Second-stage gear of a hand tool's gearbox; 2,000 needed a year.

- Driven by a 12-tooth pinion of module 0.8, 20° pressure angle, profile shift +0.35, with teeth 16 mm long. The shafts are 26 mm apart.
- Output speed 580 rpm from 2,560 rpm.
- Output torque 13 N m, 20 N m at peak, always in one direction.
- It sits on a ground 14.02 mm seat, 14 mm long, against a shoulder. The shaft carries a parallel key 5 x 5 x 10 to DIN 6885.
- Runs in grease inside a closed case.

Centre distance and pinion settle the teeth: 2 x 26 / 0.8 - 12 = 53. The pinion is shifted by +0.35, so the wheel takes -0.35 and the centres stay at 26 mm. Its tips are then 43.4 mm across.

At 20 N m the teeth carry 20,000 / 21.2 = 943 N. Over a face of 13 mm that is 91 N/mm² of width times module, or some 230 MPa at the root with the form factor. Case-hardened 16MnCr5 stands this, and its hard flanks resist wear. The face is 3 mm shorter than the pinion's, so it stays in full mesh if the shafts float a little.

The blank is turned, broached and hobbed, then hardened and ground in the bore. The 14 mm bore is a light press on its seat. The keyway's corners have a radius of 0.5 mm, because a sharp corner would crack in hardening. The disc is left solid.

The model, in build123d:

```python
"""Spindle wheel."""

import math
from build123d import *

MODULE_2 = 0.8
WHEEL_2 = 53
SHIFT_2 = 0.35
BACKLASH = 0.05
WHEEL_2_X = (-55.5, -42.5)
WHEEL_2_BORE = 14
KEYS = {8: (2, 1.2, 1), 12: (4, 2.5, 1.8), 14: (5, 3, 2.3)}  # DIN 6885 by shaft: width, depth in the shaft, in the hub
KEYWAY_R = 0.5
X = Vector(1, 0, 0)
Y = Vector(0, 1, 0)
CUT = Mode.SUBTRACT


def sin(angle):
    return math.sin(math.radians(angle))


def cos(angle):
    return math.cos(math.radians(angle))


def tan(angle):
    return math.tan(math.radians(angle))


def spread(count, first=0):
    return [first + 360 * k / count for k in range(count)]


def across(x):
    """Sketch plane at x, with y and z as its axes."""
    return Plane.YZ.offset(x)


def outline(plane, corners):
    """A face from corners (u, v) or (u, v, radius)."""
    spots = [plane.from_local_coords((c[0], c[1], 0)) for c in corners]
    ends = []
    for k, (corner, spot) in enumerate(zip(corners, spots)):
        if len(corner) < 3:
            ends.append((spot, None, spot))
            continue
        back, ahead = (spots[k - 1] - spot).normalized(), (spots[(k + 1) % len(spots)] - spot).normalized()
        half = back.get_angle(ahead) / 2
        leg, rise = corner[2] / tan(half), corner[2] / sin(half) - corner[2]
        ends.append((spot + back * leg, spot + (back + ahead).normalized() * rise, spot + ahead * leg))
    edges = []
    for k, (start, middle, end) in enumerate(ends):
        if (start - ends[k - 1][2]).length > 1e-6:
            edges.append(Edge.make_line(ends[k - 1][2], start))
        if middle is not None:
            edges.append(Edge.make_three_point_arc(start, middle, end))
    return Face(Wire(edges))


def oblong(plane, u, v, radius=0):
    """A rectangle over the spans u and v."""
    return outline(plane, [(u[i], v[j], radius)[:3 if radius else 2] for i, j in ((0, 0), (1, 0), (1, 1), (0, 1))])


def turn(profile, y=0, z=0, mode=Mode.ADD):
    """Revolves corners (x, diameter) or (x, diameter, radius) about a line along x."""
    plane = Plane((0, y, z), x_dir=X, z_dir=-Y)
    revolve(outline(plane, [(c[0], c[1] / 2, *c[2:]) for c in profile]), Axis((0, y, z), X), mode=mode)


def land(start, end, d, rear=0, front=0):
    """Corners of a round from start to end, with a chamfer of that size at its rear and front."""
    return [(start, d - 2 * rear)] * bool(rear) + [(start + abs(rear), d), (end - abs(front), d)] + [(end, d - 2 * front)] * bool(front)


def bored(start, end, d, rear=0, front=0):
    """Corners of a bore, with a lead-in of that size at its rear and front."""
    return land(start, end, d, -rear, -front)


def keyway(span, shaft, corner=0):
    """A hub's keyway, DIN 6885, toward +y."""
    width, _, deep = KEYS[shaft]
    extrude(oblong(across(span[0]), (0, shaft / 2 + deep), (-width / 2, width / 2), corner), span[1] - span[0], dir=X, mode=CUT)


def tip_d(module, teeth, shift):
    return module * (teeth + 2 + 2 * shift)


def gear_face(x, module, teeth, shift, outside=None):
    """Involute teeth, 20 degrees, with one tooth on +y; outside is the diameter of tips that are cut back."""
    pitch = module * teeth / 2
    base, root, tip = pitch * cos(20), pitch - (1.25 - shift) * module, (outside or tip_d(module, teeth, shift)) / 2

    def involute(r):
        angle = math.acos(min(base / r, 1))
        return math.degrees(math.tan(angle) - angle)

    half = math.degrees((module * (math.pi / 2 + 2 * shift * tan(20)) - BACKLASH) / (2 * pitch)) + involute(pitch)
    start = max(base, root)
    radii = [start + (tip - start) * f for f in (0, 0.15, 0.4, 0.7, 1)]
    foot, edges = half - involute(start), []

    def spot(r, angle):
        return Vector(x, r * cos(angle), r * sin(angle))

    for middle in spread(teeth):
        for side in (-1, 1):
            edges.append(Edge.make_spline([spot(r, middle + side * (half - involute(r))) for r in radii]))
            if root < start:
                edges.append(Edge.make_line(spot(root, middle + side * foot), spot(start, middle + side * foot)))
        land = half - involute(tip)
        edges.append(Edge.make_three_point_arc(spot(tip, middle - land), spot(tip, middle), spot(tip, middle + land)))
        edges.append(Edge.make_three_point_arc(spot(root, middle + foot), spot(root, middle + 180 / teeth), spot(root, middle + 360 / teeth - foot)))
    return Face(Wire(edges))


SPINDLE_WHEEL = (MODULE_2, WHEEL_2, -SHIFT_2)


def wheel_bore(span, d):
    return bored(*span, d, 0.4, 0.4)


span = WHEEL_2_X
gear = SPINDLE_WHEEL
d = WHEEL_2_BORE

with BuildPart() as wheel:
    extrude(gear_face(span[0], *gear), span[1] - span[0], dir=X)
    turn([(span[0], 0), *wheel_bore(span, d), (span[1], 0)], mode=CUT)
    keyway(span, d, KEYWAY_R)

result = wheel.part
```
